Half of the housing for a drone's leg drive, open to dust. Datum: leg pivot; x outward, z up, joint face at y 0. The other half carries the leg's stops and bolts on with M3 at x -60 and -34, z 3.5.

- Hub underside at z 26. One M3 screw comes down at x -58, y 9, and one goes up at x 7, y 16.
- Pivot: flanged bush, 7 mm outside, flange 11 x 1, beside a leg neck 16 wide.
- Drive screw along x at z 15. Its 12 mm collar, x -31 to -28, runs between flanged bushes 10 mm outside, flanges 15.
- Gear motor: 10 wide, 12 high, front at x -45.
- Drive nut: 4 mm ends reach y 11 and travel from x -15 to 7.
- Two switches, 12.8 x 6.5 x 5.8, with 2 mm holes, sense both leg positions.

Landing: 313 N along the screw, 160 N on this bush, 73 N upward on the nut's end. 40 a year.

Nearly everything here is a pocket that holds a neighbour, at several depths and angles. At 40 a year I print it in PA12 powder, and only ream the pivot's bore afterwards for a press fit, as a drill would leave it too wide to hold the bush.

The half is 13 mm deep with a 4.7 mm side wall round the leg's fork. The screw's thrust goes from a bush flange into a step in the case: 313 N on the ring between 10.1 and 15 mm, shared by both halves, is about 3 N/mm2. A groove 4.3 mm wide and 3 mm deep guides the nut's end, so the 73 N doesn't bend the screw. It runs 1.2 mm past the travel at each end, so the nut never stops the leg.

Four 1.9 mm pegs place the two switches on the wall. An ear 8 mm thick takes the outer hub screw, and a hole for a melted-in insert takes the inner one.

CAD program (OpenSCAD, mm):

```openscad
// Left retract case.

$fn = 96;
eps = 0.01;

M3_CLEAR = 3.4;
PIN_PRESS = 0.02;
INSERT_D = 4;
INSERT_HOLE = 7.5;
PLATE_T = 2;
PLATE_GAP = 40;
LOW = -PLATE_GAP / 2;
UNDER = LOW - PLATE_T;
BRACKET_SCREW = [125, 16];
LEG_X = 118;
LEG_Z = -48;
SPLAY = 16;
LEG_RANGE = 70;
NECK_W = 14;
NECK_T = 16;
LEG_PIN = 5;
// flanged plain bushes: bore, outside, length, flange, lead-in
PIVOT_BUSH = [LEG_PIN, 7, 5, 11, 0.5];
THRUST_BUSH = [8, 10, 5.5, 15, 0.8];
// their flange, their running play, and the end float at each
BUSH_T = 1;
BUSH_PLAY = 0.05;
BUSH_FLOAT = 0.1;
PIVOT_SEAT_Y = NECK_T / 2 + BUSH_FLOAT + BUSH_T;
FORK_LEAN = 25;
FORK_W = 11;
SCREW_Z = -33;
SCREW_ARM = SCREW_Z - LEG_Z;
NUT_DOWN = LEG_X + SCREW_ARM * tan(FORK_LEAN);
NUT_UP = LEG_X + SCREW_ARM * tan(FORK_LEAN - LEG_RANGE);
NUT_PIN = 4;
NUT_L = 22;
NUT_OVERRUN = 1.2;
GEAR_X = 73;
HUB_X = 77;
SCREW_TIP_X = 133.5;
SCREW_TIP_D = 2.8;
THRUST_X = 87;
THRUST_W = 3;
JOURNAL_END = THRUST_X + THRUST_W + THRUST_BUSH[2];
THRUST_SEATS = [THRUST_X - BUSH_T - BUSH_PLAY, THRUST_X + THRUST_W + BUSH_T + BUSH_PLAY];
CASE_X = 49;
CASE_END = 136;
CASE_W = 26;
CASE_INSIDE = 16.6;
CASE_WALL_X = JOURNAL_END;
CASE_LOW = -49;
CASE_EAR_T = 8;
CASE_SHOULDER_X = 129;
CASE_BOLTS = [[58, -44.5], [84, -44.5]];
CASE_SCREW_AT = [60, 9];
SWITCH_T = 5.8;
SWITCH_PITCH = 6.5;
LEVER_HINGE = [-5.4, 5.3];
LEVER_L = 10.8;
LEVER_T = 0.3;
LEVER_LIFT = 12.5;
LEVER_PRESSED = 9;
SWITCH_TILT = 8;
// from the leg's pivot to the levers' tips
DOWN_SWITCH_R = 11;
UP_SWITCH_R = 19;

inner = CASE_INSIDE / 2;
lever_turn = LEVER_LIFT - LEVER_PRESSED;
lever_tip = LEVER_HINGE + [
    LEVER_L * cos(lever_turn) - LEVER_T / 2 * sin(lever_turn),
    LEVER_L * sin(lever_turn) + LEVER_T / 2 * cos(lever_turn)
];

// An XZ profile, extruded along y between two places.
module across(start, end) {
    translate([0, end, 0]) rotate([90, 0, 0])
        linear_extrude(end - start) children();
}

// A cylinder on the screw's axis.
module on_shaft(d, start, end) {
    translate([start, 0, SCREW_Z]) rotate([0, 90, 0])
        cylinder(d = d, h = end - start);
}

module outline() {
    difference() {
        // rounded lower corners
        offset(r = -4) offset(delta = 4)
            offset(r = 4) offset(delta = -4)
                polygon([
                    [CASE_X, UNDER + 10], [CASE_X, CASE_LOW], [90, CASE_LOW],
                    [101, -70], [122, -63], [CASE_END, -50], [CASE_END, UNDER + 10]
                ]);
        // flat top, with the shoulder and the slope behind it
        polygon([
            [CASE_X - 1, UNDER], [CASE_SHOULDER_X, UNDER], [CASE_SHOULDER_X, UNDER - 2],
            [2 * CASE_END - CASE_SHOULDER_X, UNDER - 4],
            [2 * CASE_END - CASE_SHOULDER_X, UNDER + 11], [CASE_X - 1, UNDER + 11]
        ]);
    }
}

// Pins of an end switch on the left wall, whose lever that flank presses as it meets its stop.
module switch_pins(turn, width, reach) {
    translate([LEG_X, 0, LEG_Z]) rotate([0, turn, 0])
        translate([-width / 2, (CASE_INSIDE - SWITCH_T + eps) / 2, reach])
            rotate([-90 * sign(reach), 0, 0]) rotate(SWITCH_TILT - 90)
                translate([-lever_tip[0], -lever_tip[1], 0])
                    for (x = [-SWITCH_PITCH / 2, SWITCH_PITCH / 2])
                        translate([x, 0, 0])
                            cylinder(r = 0.95, h = SWITCH_T + eps, center = true);
}

module case() {
    difference() {
        union() {
            across(0, CASE_W / 2) outline();
            // ear
            translate([BRACKET_SCREW[0] - 8, BRACKET_SCREW[1] - 4, UNDER - CASE_EAR_T])
                cube([12, 8, CASE_EAR_T]);
        }

        // room for the fork and the switches
        across(-eps, inner)
            polygon([
                [CASE_WALL_X, UNDER + eps], [CASE_WALL_X, SCREW_Z - 7],
                [88, SCREW_Z - 14], [88, -80],
                [CASE_END + eps, -80], [CASE_END + eps, SCREW_Z - 4.5],
                [SCREW_TIP_X, SCREW_Z - 4.5], [SCREW_TIP_X, UNDER + eps]
            ]);

        // guide for the nut
        across(-eps, NUT_L / 2 + 0.3)
            hull()
                for (x = [NUT_UP - NUT_OVERRUN, NUT_DOWN + NUT_OVERRUN])
                    translate([x, SCREW_Z]) circle(d = NUT_PIN + 0.3);

        // gear, hub, thrust bushes and screw
        translate([CASE_X - eps, -10.2 / 2, SCREW_Z - 12.2 / 2])
            cube([GEAR_X - CASE_X + eps, 10.2, 12.2]);
        on_shaft(4.6, GEAR_X - eps, HUB_X);
        on_shaft(THRUST_BUSH[1] + 0.1, GEAR_X + 2.5, CASE_WALL_X + eps);
        on_shaft(THRUST_BUSH[3] + 0.3, THRUST_SEATS[0], THRUST_SEATS[1]);
        on_shaft(SCREW_TIP_D + 0.3, CASE_WALL_X, CASE_END + eps);

        // bracket screw
        translate([BRACKET_SCREW[0], BRACKET_SCREW[1], UNDER - CASE_EAR_T - eps])
            cylinder(d = M3_CLEAR, h = CASE_EAR_T + 2 * eps);

        // threaded insert
        translate([CASE_SCREW_AT[0], CASE_SCREW_AT[1], UNDER - INSERT_HOLE])
            cylinder(d = INSERT_D, h = INSERT_HOLE + eps);

        across(-eps, CASE_W / 2 + eps)
            for (at = CASE_BOLTS)
                translate(at) circle(d = M3_CLEAR);

        // seat of the pivot's bush
        across(inner - eps, CASE_W / 2 + eps)
            translate([LEG_X, LEG_Z]) circle(d = PIVOT_BUSH[1] - PIN_PRESS);
        across(inner - eps, PIVOT_SEAT_Y)
            translate([LEG_X, LEG_Z]) circle(r = PIVOT_BUSH[3] / 2 + 0.2);
    }

    switch_pins(-SPLAY, NECK_W, -DOWN_SWITCH_R);
    switch_pins(FORK_LEAN - LEG_RANGE, FORK_W, UP_SWITCH_R);
}

// the leg's pivot is at the origin
translate([-LEG_X, 0, -LEG_Z]) case();
```
